A stepper motor drives the paper rollers of a plotter through a toothed belt. It needs a mount on the side of the sheet-metal bed that also lets the belt be tensioned. Measure from the motor's axis.

- Motor: 42.3 mm square and 34 mm long, pilot 22 mm, four M3 holes on a 31 mm square, threaded 4.5 mm deep. M3 x 5 screws are used.
- The bed's vertical skirt reaches from 19 to 41 mm below the axis. It has two M3 nuts, 35 mm below and 12 mm to each side.
- The belt runs level. The motor must shift 2 mm each way along it.
- From the skirt's face to the frame rail behind the motor there are 37 mm.
- Belt pull is up to 30 N, acting 16.5 mm in front of the skirt's face. The motor weighs 0.22 kg.
- Indoor use, 300 a year.

Space behind the motor decides the form: 37 mm less a 34 mm motor leaves 3 mm for the mount and its clearance. That calls for a flat plate with no bends. It is 2 mm 5052 aluminium, laser-cut, and 1 mm stays free at the rail. The M3 x 5 screws still reach 3 mm into the motor.

The plate is 42 mm wide, like the motor, and reaches 41 mm below the axis to the skirt's lower edge, so it bears on the skirt's full height.

The belt's pull twists it with about 30 N x 17.5 mm = 525 N mm. Over a 42 x 2 mm section that is 3 x 525/(42 x 2²) = 9 MPa.

Two level slots, 7.4 x 3.4 mm, give the 2 mm of shift each way. The same pull turns the plate about its screws with 30 x 35 = 1,050 N mm, or 44 N at each screw, which the clamped faces hold by friction. The pilot hole is 22.3 mm.

The model, in FreeCAD:

```python
"""Roller motor plate."""

import FreeCAD as App
import Part
from FreeCAD import Vector

PLATE = 2
M3_FREE = 3.4
MOTOR_HOLES = 31
MOTOR_PILOT = 22
ROLLER_MOTOR_Z = 61
TENSION_X = 12
TENSION_Z = 26


def oblong(u0, u1, v0, v1, radius, height):
    box = Part.makeBox(u1 - u0, v1 - v0, height, Vector(u0, v0, 0))
    corners = [e for e in box.Edges if e.BoundBox.ZLength > height / 2]
    return box.makeFillet(radius, corners)


def discs(spots, d, height):
    return [Part.makeCylinder(d / 2, height, Vector(u, v, 0)) for u, v in spots]


def slots(spots, length, width, height):
    r = width / 2
    a = length / 2 - r
    shapes = []
    for u, v in spots:
        wire = Part.Wire([
            Part.LineSegment(Vector(u - a, v - r, 0), Vector(u + a, v - r, 0)).toShape(),
            Part.Arc(Vector(u + a, v - r, 0), Vector(u + a + r, v, 0), Vector(u + a, v + r, 0)).toShape(),
            Part.LineSegment(Vector(u + a, v + r, 0), Vector(u - a, v + r, 0)).toShape(),
            Part.Arc(Vector(u - a, v + r, 0), Vector(u - a - r, v, 0), Vector(u - a, v - r, 0)).toShape(),
        ])
        shapes.append(Part.Face(wire).extrude(Vector(0, 0, height)))
    return shapes


def four(u, v, pitch_u, pitch_v):
    return [(u + a * pitch_u / 2, v + b * pitch_v / 2) for a in (-1, 1) for b in (-1, 1)]


def motor_holes(u=0, v=0):
    return four(u, v, MOTOR_HOLES, MOTOR_HOLES)


def motor_seat(u, v, height):
    """NEMA 17 face: the pilot and four M3 screws."""
    return discs([(u, v)], MOTOR_PILOT + 0.3, height) + discs(motor_holes(u, v), M3_FREE, height)


SIDES = (-1, 1)

drop = TENSION_Z - ROLLER_MOTOR_Z
plate = oblong(-21, 21, drop - 6, 21, 4, PLATE)
plate = plate.cut(motor_seat(0, 0, PLATE))
plate = plate.cut(slots([(s * TENSION_X, drop) for s in SIDES], 7.4, M3_FREE, PLATE))  # to tension the belt

result = plate
Part.show(result)
```
